Design the upright shaft that takes a driver's steering effort from a universal joint down to a chain sprocket on a floor scrubber. Take the joint's centre as datum and measure downward. The joint's 16 mm bore runs from 16 to 38 mm, with a 5 mm cross pin at 28. Two bearings, 15 × 32 × 9 mm, have their outer faces at 124 and 194 mm. The sprocket, 15 mm bore, hangs directly under the lower bearing down to 210 mm and takes a 5 mm cross pin at 199.5; its chain pulls at about 207 mm. The worst torque is 34 Nm, which makes 1.85 kN of chain pull. The shaft must not slide either way. Yearly need: 400.

The chain pulls about 18 mm below the lower bearing's centre, so the shaft bends as well as twists. At 15 mm diameter that is roughly 100 MPa of bending and 51 MPa of shear at the bearing. At the sprocket's cross hole the bending moment is smaller but so is the section, and the shear rises to about 72 MPa. C45 carries both.

I turn it from 20 mm bar, 195 mm long. The lower 88 mm is 15.005 mm, a light press in the bearings that still enters the sprocket. The middle stays at 20 mm. Its lower shoulder rests on the upper bearing, and the pinned sprocket comes up against the lower one, so the shaft is held both ways without a nut or circlip. The upper shoulder stops the joint's hub at 38 mm, above which a 15.98 mm end fills the bore.

Both cross holes are reamed to 4.97 mm so that they grip 5 mm dowels. They lie in one direction, so one clamping drills both.

The part in OpenSCAD (millimetres):

```openscad
// Pinion shaft. The origin is the middle of the universal joint.

$fn = 96;

CARDAN_Z = 450;
HOUSING_Z = [256, 326];
CHAIN_Z = 240;
PINION_PIN_Z = 250.5;
CARDAN_HUB = 38;  // DIN 808 joint, 16 bore
CARDAN_PIN = 28;
DOWEL_SEAT = 4.97;  // reamed under size, to grip a 5 mm dowel pin

start = CHAIN_Z - 2 - CARDAN_Z;
shoulder = HOUSING_Z[1] - CARDAN_Z;
end = -17;
lead = 0.5;

pinion_d = 15.005;
body_d = 20;
cardan_d = 15.98;

heights = [PINION_PIN_Z - CARDAN_Z, -CARDAN_PIN];
eps = 1;

// A turned piece. Ends and high shoulders get a lead-in.
module blank() {
    rotate_extrude()
        polygon([
            [0, start],
            [pinion_d / 2 - lead, start],
            [pinion_d / 2, start + lead],
            [pinion_d / 2, shoulder],
            [body_d / 2 - lead, shoulder],
            [body_d / 2, shoulder + lead],
            [body_d / 2, -CARDAN_HUB - lead],
            [body_d / 2 - lead, -CARDAN_HUB],
            [cardan_d / 2, -CARDAN_HUB],
            [cardan_d / 2, end - lead],
            [cardan_d / 2 - lead, end],
            [0, end]
        ]);
}

difference() {
    blank();
    for (z = heights)
        translate([0, 0, z])
            rotate([90, 0, 0])
                cylinder(d = DOWEL_SEAT, h = body_d + 2 * eps, center = true);
}
```
